- Closes a needle valve round its stem and keeps gas in at up to 7 bar. The same nut serves oxygen at 7 bar and propane at 0.5 bar.
- Datum: the end face of the valve's barrel, depths inward.
- Barrel: M10 x 1 thread 7.5 mm deep, then a 9 mm bore to a floor at 10.2 mm.
- Copper washer on that floor: 5.2 mm inside, 8.9 mm outside, 1 mm thick. The nut clamps it gas-tight; it also stops the needle from winding out.
- Needle: 5 mm stem that turns and slides 2.5 mm.
- O-ring on the stem: 5 x 1.2 mm. It must not carry the clamping load.
- Knob: turns over the nut with a recess 19 mm across. Shut, its web comes down to 5.5 mm outside the face.
- Tightening: 3 N m.
- 12,000 a year.

Two seals need two different loads. The washer wants a hard squeeze, and the O-ring a light, constant one. So the nut's nose presses the washer, and the O-ring lies in a recess inside the nose.

The recess is 6.9 mm across. Round a 5 mm stem that leaves 0.95 mm for a 1.2 mm ring, a squeeze of 21%, however tight the nut is. The mouth opens to 7.5 mm at 20°, so the ring slides in without being cut.

The nose ends as a rim 7.5 to 8.7 mm across. At 3 N m the thread pulls about 1.5 kN, which puts 98 MPa on that rim and beds it into soft copper. The hexagon's underside stays 0.5 mm off the barrel, so the load can't go anywhere else.

Oil or common grease can catch fire in oxygen at 7 bar. So every nut is degreased after turning, and the O-ring goes in dry or with a grease made for oxygen.

It is turned from 12.7 mm hexagon brass bar. The top stands 4 mm above the barrel and leaves the shut knob 1.5 mm clear.

The model, in build123d:

```python
"""Packing nut. z runs outward along the stem, and the barrel's end face lies at z = valve_boss, so a depth in the barrel is valve_boss - z."""

from math import cos, radians, tan
from build123d import *

O = (0, 0, 0)
UP = (0, 0, 1)
COARSE = {3: 0.5, 4: 0.7, 5: 0.8, 6: 1, 8: 1.25}


def on(at, way=UP, x=None):
    """The place whose z axis runs from a point along a way."""
    return Location(Plane(origin=at, z_dir=way, x_dir=x))


seal_thick = 1
valve_boss = 23
needle_d = 5
ring_floor = 12.8
gland_lead_angle = 20
gland_mouth = 7.5
gland_hex, gland_nose, gland_head, gland_top, gland_recess, gland_depth = 12.7, ring_floor + seal_thick, valve_boss + 0.5, 27, 6.9, 2.4
gland_lead = (gland_mouth - gland_recess) / 2 / tan(radians(gland_lead_angle))
gland_thread = (17.1, gland_head - 1.6)
gland_outline = [(8.7, gland_nose), (8.7, gland_thread[0]), (10, gland_thread[0] + 0.7), (10, gland_thread[1]), (8.6, gland_thread[1]), (8.6, gland_head)]
gland_bore = [(gland_mouth, gland_nose), (gland_recess, gland_nose + gland_lead), (gland_recess, gland_nose + gland_depth),
              (needle_d + 0.1, gland_nose + gland_depth), (needle_d + 0.1, gland_top)]


def half_section(outline, bore=None):
    """The sketch that a turned shape is revolved from; both lists are (diameter, z) with z rising."""
    (_, low), (_, high) = outline[0], outline[-1]
    inside = list(bore or [(0, low), (0, high)])
    if inside[0][1] > low + 1e-6:
        inside = [(0, low), (0, inside[0][1])] + inside
    if inside[-1][1] < high - 1e-6:
        inside += [(0, inside[-1][1]), (0, high)]
    points = list(dict.fromkeys((round(d / 2, 5), round(z, 5)) for d, z in outline + inside[::-1]))
    with BuildSketch(Plane.XZ, mode=Mode.PRIVATE) as section:
        Polygon(*points, align=None)
    return section.sketch


def spin(outline, bore=None, at=O, way=UP, mode=Mode.ADD):
    revolve(on(at, way) * half_section(outline, bore), Axis(at, way), mode=mode)


def pitch_of(hole):
    return hole.pitch or COARSE[hole.d]


def pilot_of(hole):
    """Diameter and depth of the drill that goes first."""
    if hole.kind == "tap":
        return round(hole.d - pitch_of(hole) - 0.001, 1), hole.depth + (0 if hole.through else 3 * pitch_of(hole))
    if hole.kind == "ream":
        return round(hole.d - (0.1 if hole.d <= 6 else 0.2 if hole.d <= 13 else 0.5), 1), hole.depth + (0 if hole.through else 0.8)
    return hole.d, hole.depth


def cut_holes(holes):
    for hole in holes:
        d, depth = pilot_of(hole)
        outline = [(hole.d + 2 * hole.edge, 0), (hole.d, hole.edge), (hole.d, hole.depth)]
        if not hole.through and hole.kind not in ("flat", "bore"):
            outline += [(hole.d, depth) if hole.kind == "ream" else (d, hole.depth), (d, depth), (0, depth + 0.3 * d)]
        spin(outline, at=hole.at, way=hole.way, mode=Mode.SUBTRACT)


def hex_head(flats, low, high):
    """The turned outline of a hexagon's length, chamfered at 30 degrees."""
    corners = flats / cos(radians(30)) + 0.1
    rise = (corners - flats + 0.4) / 2 * tan(radians(30))
    return [(flats - 0.4, low), (corners, low + rise), (corners, high - rise), (flats - 0.4, high)]


def from_hex_bar(flats):
    with BuildSketch(mode=Mode.PRIVATE) as bar:
        RegularPolygon(flats / 2, 6, major_radius=False)
    extrude(bar.sketch, amount=100, both=True, mode=Mode.INTERSECT)


outline = gland_outline + hex_head(gland_hex, gland_head, gland_top)
bore = gland_bore
holes = ()
flats = gland_hex

with BuildPart() as piece:
    spin(outline, bore)
    if flats:
        from_hex_bar(flats)
    cut_holes(holes)

result = piece.part
```
